Five keys on a toy robot's belly need a surround that guides them and covers the opening behind.

- Datum: the belly's cross axis; z points outward, 38° above horizontal, and y up the slope.
- The belly's surface has a radius of 37.5 mm at the middle and 36.5 mm at x = ±20. Its opening leaves a 0.9 mm ledge under the surround's sides and lower edge, but none within x = ±5.6 at the bottom, where music's flange needs the room, and almost none under the middle of the top edge.
- The recess is 40.7 mm wide near the top, narrows downward, and ends at a horizontal wall that meets the belly's surface at y = −14.7. It is open above.
- Keys, by x and y: power ±8.3, 0 to 12; loop ±7.5, −7 to −2; music ±6.6, −13 to −9; two more at ±(9 to 18.5), 7 to 12.7. Each has a flange behind the surround, 0.7 mm wider all round, but only 0.25 mm at music's lower edge.
- A switch board lies behind the belly, facing out at z = 29, with holes at (±12, −4). Two ribs of the belly end on its face at x = ±22.
- Handled by children indoors; 100,000 a year.

The surround has to follow a barrel-shaped belly, so I make it a curved ABS moulding 1.55 mm thick, with its sides and lower corners on the belly's ledge. Along the middle of the top it doesn't surely cover the opening: the two edges lie within 0.1 mm of each other, so moulding scatter can leave a slit. The belly's opening must end 1 mm further down the slope, at y = 14.5, which still clears power's flange at 12.8.

Two 4.6 mm posts run back to the switch board at z = 29. Screws through the board cut their own thread in 1.9 mm holes, 7 mm deep. They draw board and panel together with the belly between them, so no fastener shows in front. The holes stop about 2.5 mm short of the face.

Each key hole clears its key, which tapers outward, by 0.15 to 0.2 mm. It is smaller than the key's flange, so keys can't come out forward. Grooves 0.45 mm deep decorate the face and leave 1.1 mm of wall. Edges, key holes and posts all release along z, so the mould opens in one direction without slides.

The part in CadQuery (millimetres):

```python
"""Panel."""

import cadquery as cq

DRAFT, RIB_DRAFT = 1, 0.6
SCREW = 2.3
LINE_WIDTH = 0.6
AXLE_Z = 31
BELLY_R = 37.5
BELLY_END_R = 33.6
PANEL_TILT, PANEL_THICK = 38, 1.6
PANEL = [(20.7, 70), (20.2, 57, 40), (18.4, 47, 9), (13, 42, 9)]  # seen from the front
PANEL_BOTTOM = 40.8
PANEL_POSTS = [(-12, -4), (12, -4)]
PANEL_LINES = [[(19, 4.8), (10.6, 4.4), (6.8, -0.9)], [(19, -0.6), (12, -0.8), (7, -8)], [(17, -6.2), (12, -6.6), (6, -13.4)]]
PANEL_BARS = [(5.4, -1), (4.6, -8.1), (3.8, -14.3)]  # the groove under each middle key: half its length, and its place up the slope
KEYS = {  # outline
    "power": [(6.4, 12), (8.2, 3.7), (5.3, 0.2), (-5.3, 0.2), (-8.2, 3.7), (-6.4, 12)],
    "loop": [(6, -2.2), (7.4, -3.8), (4.2, -7.1), (-4.2, -7.1), (-7.4, -3.8), (-6, -2.2)],
    "music": [(5.4, -9.1), (6.5, -10.4), (3.7, -13.2), (-3.7, -13.2), (-6.5, -10.4), (-5.4, -9.1)],
    "auto": [(18.4, 12.6), (17.2, 7.3), (11, 7.2), (9, 12)],
    "spray": [(-18.4, 12.6), (-17.2, 7.3), (-11, 7.2), (-9, 12)],
}
KEY_BOARD_TOP = 29


def flipped(points):
    return [(-p[0], *p[1:]) for p in points]


def symmetric(points):
    """A whole outline from its +x half."""
    return points + flipped([p for p in points if p[0]])[::-1]


def shifted(points, by):
    """Each corner moved to the left of the run, so that its sides stay parallel."""
    spots, out = [cq.Vector(*p) for p in points], []
    sides = [b - a for a, b in zip(spots, spots[1:])]
    normals = [cq.Vector(-s.y, s.x).normalized() for s in sides]
    for p, a, b in zip(spots, normals[:1] + normals, normals + normals[-1:]):
        q = p + (a + b) * (by / (1 + a.dot(b)))
        out.append((q.x, q.y))
    return out


def stroke(points, width=LINE_WIDTH):
    """The outline of a line of that width."""
    return shifted(points, width / 2) + shifted(points, -width / 2)[::-1]


def outline(points):
    """A sketch through corners (u, v), or (u, v, radius)."""
    sketch = cq.Sketch().polygon([p[:2] for p in points + points[:1]])
    for u, v, radius in [p for p in points if len(p) > 2]:
        corner = cq.selectors.NearestToPointSelector((u, v, 0))
        sketch = sketch.vertices(corner).fillet(radius).reset()
    return sketch


def barrel(grow=0.0):
    """The belly's drum about the x axis, grown by so much."""
    x, r = 40, BELLY_END_R + grow
    return (
        cq.Workplane("XZ")
        .moveTo(-x, -r)
        .threePointArc((0, -BELLY_R - grow), (x, -r))
        .lineTo(x, 0)
        .lineTo(-x, 0)
        .close()
        .revolve(360, (0, 0, 0), (1, 0, 0))
    )


def make_panel():
    front = (
        cq.Workplane("XZ", origin=(0, -41, 0))
        .placeSketch(outline(symmetric(PANEL + [(5, PANEL_BOTTOM, 20)])))
        .extrude(-36, taper=RIB_DRAFT)
        .translate((0, 0, -AXLE_Z))
        .rotate((0, 0, 0), (1, 0, 0), PANEL_TILT - 90)
    )
    top = (
        cq.Workplane("XY", origin=(0, 0, 45))
        .placeSketch(outline(symmetric([(25, -20), (25, 19.4), (19, 17.6, 20), (9, 15.6, 40)])))
        .extrude(-20, taper=RIB_DRAFT)
    )
    panel = front.intersect(barrel(PANEL_THICK)).cut(barrel(0.05)).intersect(top)

    strokes = [stroke([(-x, y), (x, y)]) for x, y in PANEL_BARS]
    for line in PANEL_LINES:
        strokes += [stroke(line, 0.8), stroke(flipped(line), 0.8)]
    grooves = cq.Workplane("XY", origin=(0, 0, 30))
    for points in strokes:
        grooves = grooves.polyline(points).close()
    panel = panel.cut(grooves.extrude(15).cut(barrel(PANEL_THICK - 0.45)))

    post_feet = cq.Workplane("XY", origin=(0, 0, KEY_BOARD_TOP)).pushPoints(PANEL_POSTS)
    posts = post_feet.circle(SCREW).extrude(45 - KEY_BOARD_TOP, taper=-DRAFT)
    panel = panel.union(posts.intersect(barrel(0.5)))

    # the holes that the tapping screws cut their thread in
    pilots = (
        cq.Workplane("XY", origin=(0, 0, KEY_BOARD_TOP))
        .pushPoints(PANEL_POSTS)
        .circle(round(0.82 * SCREW, 1) / 2)
        .extrude(7, taper=RIB_DRAFT)
    )
    panel = panel.cut(pilots)

    for points in KEYS.values():
        panel = panel.cut(
            cq.Workplane("XY", origin=(0, 0, 30))
            .polyline(points)
            .close()
            .offset2D(0.2, "intersection")
            .extrude(15)
            .edges("|Z")
            .fillet(0.9)
        )
    return panel


result = make_panel()
```
